To tension a rubber track, its idler sits in a two-armed fork that must slide lengthwise, and this piece guides one arm, 30 mm high and 15 mm wide, with its underside 15.5 mm below the idler's axle line. Taking distances backwards from the axle at its normal setting, the arm's tail lies at 330 mm and the fork's upright plate at 126 mm; the fork must go 40 mm back, where it should stop, and 20 mm forward. The guide rests on a 20 mm wide rail whose top is 17.5 mm below the axle line and which ends at 186 mm, while nuts pass 31 mm above that line; each arm brings 0.67 kN of upward load from the axle, in mud, and 1,200 guides are needed a year.

A closed tube guides the arm on all four sides without any machined slide. Stock S355 tube, 35 × 20 × 2 mm, has a 31 × 16 mm bore, which gives the arm 1 mm of play in height and in width: loose enough for grease and some dirt. The tube is ordered with its inner weld bead removed, as a raised bead could use up that play and jam the arm. Its 20 mm width also sits flush on the rail.

The front end lies 166 mm behind the axle, so the fork's plate meets it after exactly 40 mm of backward travel. At 174 mm long, the tube holds 164 mm of the arm at the normal setting and 144 mm with the fork fully forward. In that last position the arm's tail presses on the floor with 0.67 × 186 / 144 = 0.87 kN, and the arm presses on the mouth with about 1.5 kN.

It is sawn to length and tumbled, so no burr scores the arm. The bore is kept free of powder coat and greased.

The part in FreeCAD (millimetres):

```python
"""Sleeve."""

import FreeCAD as App
import Part
from FreeCAD import Vector

RAIL_W = 20
RAIL_H = 35
RAIL_WALL = 2
RAIL_R = 3
SLEEVE_X0 = 410
SLEEVE_END = 584


def rounded_bar(w, h, r, length):
    bar = Part.makeBox(length, w, h, Vector(0, -w / 2, -h / 2))
    return bar.makeFillet(r, [e for e in bar.Edges if e.BoundBox.XLength > length / 2])


def tube(w, h, wall, r, length):
    outer = rounded_bar(w, h, r, length)
    inner = rounded_bar(w - 2 * wall, h - 2 * wall, r - wall, length)
    return outer.cut(inner)


def make_sleeve():
    """One arm of the fork slides in it, greased, with 1 mm of play.

    x runs forward from the tube's rear end, 340 mm behind the idler's axle; z runs up from the axle line.
    SLEEVE_X0 and SLEEVE_END count forward from the drive sprocket's axis, 750 mm behind the idler's axle.
    """
    return tube(RAIL_W, RAIL_H, RAIL_WALL, RAIL_R, SLEEVE_END - SLEEVE_X0)


result = make_sleeve()
Part.show(result)
```
